An air cylinder in a hand-pumped toy needs its piston. It carries a rubber ring and is pressed onto a steel rod.

- Bore: 12 mm, flat floor. Its last 2.1 mm at the mouth are widened to 12.24 mm, after a 0.7 mm taper. The stroke leaves 6.4 mm of the bore's length for the piston.
- Ports are 1.3 mm across, centred 1.0 mm from the floor and 1.9 mm from the mouth. Air must get behind the piston at both ends of travel, and the ring's lips must not stop over a port.
- Ring: 1.8 mm wide and 8.04 mm inside, with lips that reach the bore by themselves.
- Rod: a spigot 3.04 mm across and 5 mm long, with a 4.5 mm shoulder. No air may pass along it.
- Pressure is 2.5 bar either way, giving 28 N pushing and 24 N pulling. The piston also serves as the end stop.
- Greased, indoors.
- Yearly need: 160,000.

The ring does the sealing, so the piston only has to guide it, slide and hold the rod. Acetal slides well on a plastic bore and keeps a press fit. It is injection moulded.

The body is 11.8 mm across, 0.1 mm clear of the bore all round, and fills the 6.4 mm length. Bosses 9 mm across and 0.8 mm high stand on both faces. They touch the ends first and leave a ring of space for incoming air. At the floor, the port opens partly into this space. At the mouth, the port lies wholly against the piston's side, and its air reaches the space through the 0.22 mm gap that the widened bore leaves there.

The groove is 2.0 mm wide and 8.2 mm across at its bottom, centred 2.75 mm from the base face. The ring has 0.1 mm of play each way, and the air pushes it against one side or the other, so it stays between 1.75 and 3.75 mm. At the floor, the port ends at 1.65 mm; at the mouth, the other begins at 3.85 mm. The ring clears both by 0.1 mm. In a groove 2.2 mm wide, centred at 2.7 mm, a centred ring would clear both, but at the floor the air would push it down to 1.6 mm, and its lip would stop 0.05 mm over the port.

The rod's hole is 3.0 mm across and 5.3 mm deep. It is blind, with 1.1 mm of floor, so air cannot leak along the press fit.

The model, in OpenSCAD:

```openscad
// Piston.

$fn = 96;

bore_d = 12;
rod = 4.5;
spigot = 3;
groove = 8.2;
piston_l = 6.4;
piston_boss = 0.8;
piston_floor = 1.1;
groove_z = 2.75;  // pushed against either side of the groove, the ring stays clear of the ports
groove_w = 2.0;

// About z, from its base face. The rod's seat is blind, so that no air passes along the press fit
module piston() {
    land = bore_d / 2 - 0.1;
    boss = min(rod, bore_d / 2 - 0.6);

    rotate_extrude()
        polygon([
            // seat
            [0, 0],
            [0, piston_floor],
            [spigot / 2, piston_floor],
            [spigot / 2, piston_l],
            // crown
            [boss, piston_l],
            [boss, piston_l - piston_boss],
            [land, piston_l - piston_boss],
            [land, groove_z + groove_w / 2],
            [groove / 2, groove_z + groove_w / 2],
            // skirt
            [groove / 2, groove_z - groove_w / 2],
            [land, groove_z - groove_w / 2],
            [land, piston_boss],
            [boss, piston_boss],
            [boss, 0]
        ]);
}

piston();
```
